- The main half of a two-piece piston in a 20 mm bore. It takes up to 10 bar from behind and pushes the rod forward, 10 mm.
- Rod: 9.97 mm, stepping down at a shoulder (the datum) to a 6.47 mm stem. A nut behind clamps both halves against the shoulder. The joint round the stem is sealed by a 6.5 x 1 O-ring.
- Carries a U-cup 20 x 16 x 2, and behind it a guide ring 3 mm long: bore 16 mm for 2 mm, then 14 mm for 1 mm. The ring bears up to 330 N sideways at 6 bar.
- Carries a ring magnet 14 x 10 x 2, which the nut must not load.
- A return spring, 13.2 mm outside, presses on the front with up to 27.5 N and needs all the length it can get.
- Front face lands on a rubber ring 13.8 to 16.8 mm across.
- Room along the rod: 10 mm. 300 a year.

Everything here is round and shares one axis, so it is turned, from 6061 to keep the moving mass down.

The spring needs length, so a 13.8 mm pocket runs 4.1 mm into the front, and the rod's shoulder bears on the same floor. That leaves a 1.1 mm wall under the 16 mm seat of seal and guide ring. The front rim is 0.7 mm thick and 19.5 mm across: it backs the seal but stays 0.25 mm off the bore, so only the guide ring bears. Seal groove and ring seat follow, and a step to 14 mm catches the ring's lip.

A 9.9 mm spigot at the back centres the magnet. It is 2.2 mm long for a 2 mm magnet, so the clamping force runs through the spigot and not the magnet. The O-ring's gland is bored into the spigot's end, 8 mm across and 1.3 mm deep, and squeezes the ring by about a quarter. Overall length is 8.1 mm.

The part in FreeCAD (millimetres):

```python
"""Piston front half. Holds the pressure and carries seal, guide ring and magnet; the spring lies in its pocket. The front face is on z = 0."""

import FreeCAD as App
import Part
from FreeCAD import Vector

BORE = 20
EDGE, FINE_EDGE = 0.3, 0.2  # broken edges: at the mouth of the stem's hole; the fine ones outside and at the gland's mouth
RECESS_D = 13.8  # the spring's pocket
STEM_D = 6.5
PISTON_D, PISTON_RIM = BORE - 0.5, 0.7  # the rim backs the seal and stays clear of the bore
SEAL_ID = 16
SEAL_ROOM = 2.2
RING_L = 3
RING_LIP_D = 14
RING_LIP_L = 1
RING_AT = PISTON_RIM + SEAL_ROOM
RING_END = RING_AT + RING_L
MAGNET_ID = 10
MAGNET_T = 2
MAGNET_PLAY = 0.1
MAGNET_ROOM = MAGNET_T + 2 * MAGNET_PLAY  # the nut doesn't load the magnet
FRONT_HALF_L = RING_END + MAGNET_ROOM
POCKET_L = 4.1  # spring groove round the rod
GLAND_D, GLAND_L = 8, 1.3  # squeezes an O-ring 6.5 x 1 by a quarter


def turned(corners):
    """A body of revolution about z, through corners (r, z)."""
    points = [Vector(r, 0, z) for r, z in corners]
    profile = Part.Face(Part.makePolygon(points + points[:1]))
    return profile.revolve(Vector(0, 0, 0), Vector(0, 0, 1), 360)


def rim(part, d, z):
    """The circular edge of diameter d at height z."""
    return [e for e in part.Edges if isinstance(e.Curve, Part.Circle) and abs(e.Curve.Radius - d / 2) < 1e-4 and abs(e.Curve.Center.z - z) < 1e-4]


spigot, step = MAGNET_ID - MAGNET_PLAY, RING_END - RING_LIP_L
gland_floor = FRONT_HALF_L - GLAND_L
half = turned([(RECESS_D / 2, 0), (PISTON_D / 2, 0), (PISTON_D / 2, PISTON_RIM), (SEAL_ID / 2, PISTON_RIM), (SEAL_ID / 2, step), (RING_LIP_D / 2, step), (RING_LIP_D / 2, RING_END),
               (spigot / 2, RING_END), (spigot / 2, FRONT_HALF_L), (GLAND_D / 2, FRONT_HALF_L), (GLAND_D / 2, gland_floor), (STEM_D / 2, gland_floor),
               (STEM_D / 2, POCKET_L), (RECESS_D / 2, POCKET_L)])
half = half.makeChamfer(EDGE, rim(half, STEM_D, POCKET_L))
half = half.makeChamfer(FINE_EDGE, rim(half, PISTON_D, 0) + rim(half, SEAL_ID, step) + rim(half, RING_LIP_D, RING_END) + rim(half, spigot, FRONT_HALF_L) + rim(half, GLAND_D, FRONT_HALF_L))

result = half
Part.show(result)
```
